The base of a portable telescope has five upright ribs running lengthwise, each 5 ±0.25 mm thick, and this plate crosses them all and keeps them square. With y from the centre line and z from the floor, the ribs stand at y 0, ±85 and ±180, reach from z 14 to 78 and are notched from the top down to z 46; two level M5 rods pass at y ±37, z 64, an M3 screw for a level's bracket at y 12, z 71, and three cables, one with a motor plug that needs a 16 mm opening, at y 66, z 30. Dragging the telescope across a table racks the ribs with about 50 N, dew settles on everything, the base may be 456 mm wide, and 50 plates are needed a year.

The plate is flat and full of slots, so I laser-cut it from 5 mm acrylic, which dew doesn't swell and which needs no tooling for 50 a year.

It drops in from above. Five slots run from its lower edge up to z 46 and meet the ribs' notches halfway, so plate and ribs each keep 32 mm of height. The slots are 5.4 mm wide and take the thickest rib with 0.15 mm to spare.

The weakest section is the 32 mm left above a slot. If the full 50 N acts over the 64 mm height, the moment is 3,200 N mm and the stress 3,200 / (5 × 32² / 6) = 3.8 MPa, which acrylic carries.

At 430 mm long, the plate leaves 32 mm of material outside the last slots. The upper corners are cut off by 24 mm. The holes are 5.5 mm for the rods, 3.6 mm for the level's screw and 16 mm for the plug.

The part in build123d (millimetres):

```python
"""Cross plate, drawn flat: x is the brief's y, y is its height z above the floor, and the thickness runs along z."""

from build123d import *

SHEET = 5
PLAY = 0.4  # takes the scatter of laser and sheet: extruded acrylic to ISO 7823-2 is 5 +-0.25
SLOT = SHEET + PLAY
CUT_M3 = 3.6
CUT_M5 = 5.5
RAIL_BOTTOM = 14
RAIL_TOP = 78
RAIL_Y = 85
CHEEK_Y = 180
CHAMFER = 24
CROSS_HALF = 215
CROSS_LAP = 46
LONG_ROD_Y = 37
LONG_ROD_Z = 64
CABLE_HOLE = 16
CABLE_Z = 30
CABLE_Y = 66
LEVEL_SCREW = (12, 71)
SIDES = (-1, 1)
ALL_RAILS = (-CHEEK_Y, -RAIL_Y, 0, RAIL_Y, CHEEK_Y)


def patch(x0, x1, y0, y1, mode=Mode.SUBTRACT):
    """A rectangle of the open sketch, by its edges."""
    with Locations(((x0 + x1) / 2, (y0 + y1) / 2)):
        Rectangle(abs(x1 - x0), abs(y1 - y0), mode=mode)


def rounds(points, d, mode=Mode.SUBTRACT):
    """Circles of the open sketch."""
    with Locations(*points):
        Circle(d / 2, mode=mode)


def plate(sketch, thickness=SHEET):
    with BuildPart() as part:
        extrude(sketch, amount=thickness, dir=(0, 0, 1))
    return part.part


with BuildSketch() as cross:
    half = [(CROSS_HALF, RAIL_BOTTOM), (CROSS_HALF, RAIL_TOP - CHAMFER), (CROSS_HALF - CHAMFER, RAIL_TOP)]
    Polygon(*half, *[(-y, z) for y, z in reversed(half)], align=None)
    for y in ALL_RAILS:
        patch(y - SLOT / 2, y + SLOT / 2, 0, CROSS_LAP)
    rounds([(s * LONG_ROD_Y, LONG_ROD_Z) for s in SIDES], CUT_M5)
    rounds([LEVEL_SCREW], CUT_M3)
    rounds([(CABLE_Y, CABLE_Z)], CABLE_HOLE)

result = plate(cross.sketch)
```
